Air reaches each finger of a training glove through a silicone tube and enters a row of TPU bellows. Design the connector between tube and bellows.

Positions are along the common axis, from the middle of the first neck; x points toward the tube.
- Bellows: open cuff, 10.6 mm bore, from x = -2.65 to 1.55. The joint is permanent and airtight.
- Tube: 4 mm bore, 7 mm outside, pushed on by hand.
- A clip snaps over the assembly from above. Its hoop, 11.6 mm across inside, ends at about x = 3.2. Behind it is a room 11.7 mm wide at its foot, up to an end wall from x = 8.1 (at the height of the axis) to 10. The wall has a slot open below, 5.3 mm wide at the axis.
- In that room, fixed stops rise to 5.7 mm below the axis.
- The clip must hold the connector against push and pull.
- Air: -65 to 130 kPa.
- 100,000 a year.

One piece has to seal at both ends and be trapped in the middle. ABS suits this, because solvent cement bonds it to TPU.

The spigot is 10.55 mm across and fills the cuff with 0.05 mm left for cement. At 130 kPa the air pushes with 11.5 N on a joint of π × 10.55 × 3.9 = 129 mm² behind the 0.3 mm lead-in, under 0.1 MPa.

Behind the hoop sits a square flange, 10.8 mm wide and 2 mm thick. Its rounded corners reach about 7 mm from the axis, so they catch behind the hoop's 5.8 mm radius. Its flat underside clears the stops by 0.3 mm, where a round flange of that reach would hit them. A 7 mm hub ends 0.2 mm before the end wall and limits travel the other way.

The 4.6 mm stem passes the slot and carries two 5 mm barbs for the tube. The bore steps from 7.6 to 4 to 2.3 mm, which keeps most walls between about 1.1 and 1.5 mm. The mould parts along the axis so that the barbs lift out, with a core pin from each end.

The part in OpenSCAD (millimetres):

```openscad
// Inlet nipple. A spigot that is cemented into the first cuff, a square flange and a hub that the clip shuts in, and the barb for the tube.

$fn = 96;
eps = 0.01;

DRAFT = 1;
RIB_DRAFT = 0.5;
LEAD_IN = 0.3;
END_WALL = 1.8;
COLLAR_L = 6;
INLET_L = 13;
NECK_D = 11.8;
FOLD_WALL = 0.6;
VALLEY_R = 0.35;
BEAD_W = 10.8;
BEAD_L = 2;
BEAD_R = 1.5;
NIPPLE_BORE = [7.6, 4];  // in its spigot and in its hub
NIPPLE_HUB = 7;
GLUE_GAP = 0.05;
AIR_D = 2.3;
BARB_D = 5;
BARB_TIP = 4;
STEM_D = 4.6;
BARB_L = 6;
BARB_PITCH = 2;
BARB_BACK = 0.3;

CUFF_BORE = NECK_D - 2 * FOLD_WALL;
NECK_L = COLLAR_L - 2 * VALLEY_R;

// The flange: a square whose upper corners catch behind the clip's hoop. Top and bottom have draft.
module bead_plan() {
    half = BEAD_W / 2;
    lean = half * tan(DRAFT);
    offset(r = BEAD_R) offset(delta = -BEAD_R)
        polygon([
            [0, -half], [half, lean - half], [half, half - lean],
            [0, half], [-half, half - lean], [-half, lean - half]
        ]);
}

NECK_END = COLLAR_L / 2;
ROOM_END = INLET_L - COLLAR_L / 2 - END_WALL;

// A stem along +x with two barbs, for tube of 4 mm bore.
module barb(length = BARB_L) {
    teeth = [
        for (k = [1, 2], corner = [
            [BARB_D / 2, length - k * BARB_PITCH],
            [STEM_D / 2, length - k * BARB_PITCH - BARB_BACK]
        ]) corner
    ];
    rotate([0, 90, 0]) rotate_extrude()
        polygon(concat(
            [[0, -eps], [0, length], [BARB_TIP / 2, length]],
            teeth,
            [[STEM_D / 2, -eps]]
        ));
}

NIPPLE_X = [-NECK_L / 2, INLET_L - NECK_END + BARB_L];
FLANGE_X = NECK_END + LEAD_IN;

module nipple_bores() {
    floor_x = ROOM_END - END_WALL;
    translate([NIPPLE_X[0], 0, 0]) {
        bore(NIPPLE_BORE[0], FLANGE_X + LEAD_IN - NIPPLE_X[0]);
        bore(NIPPLE_BORE[1], floor_x - NIPPLE_X[0]);
    }
    translate([NIPPLE_X[1], 0, 0]) mirror([1, 0, 0])
        bore(AIR_D, NIPPLE_X[1] - floor_x + eps);
}

// A cored hole that enters along +x from its mouth, with draft.
module bore(d, depth) {
    rotate([0, 90, 0]) translate([0, 0, -eps])
        cylinder(
            h = depth + eps,
            r1 = d / 2 + eps * tan(RIB_DRAFT),
            r2 = d / 2 - depth * tan(RIB_DRAFT)
        );
}

hub = ROOM_END - LEAD_IN;
r = (CUFF_BORE - GLUE_GAP) / 2;

difference() {
    union() {
        // spigot and hub
        rotate([0, 90, 0]) rotate_extrude()
            polygon([
                [0, NIPPLE_X[0]],
                [r - LEAD_IN, NIPPLE_X[0]],
                [r, NIPPLE_X[0] + LEAD_IN],
                [r, FLANGE_X + eps],
                [NIPPLE_HUB / 2, FLANGE_X + eps],
                [NIPPLE_HUB / 2, hub],
                [0, hub]
            ]);
        translate([FLANGE_X, 0, 0]) rotate([90, 0, 90])
            linear_extrude(BEAD_L) bead_plan();
        translate([hub, 0, 0]) barb(NIPPLE_X[1] - hub);
    }
    nipple_bores();
}
```
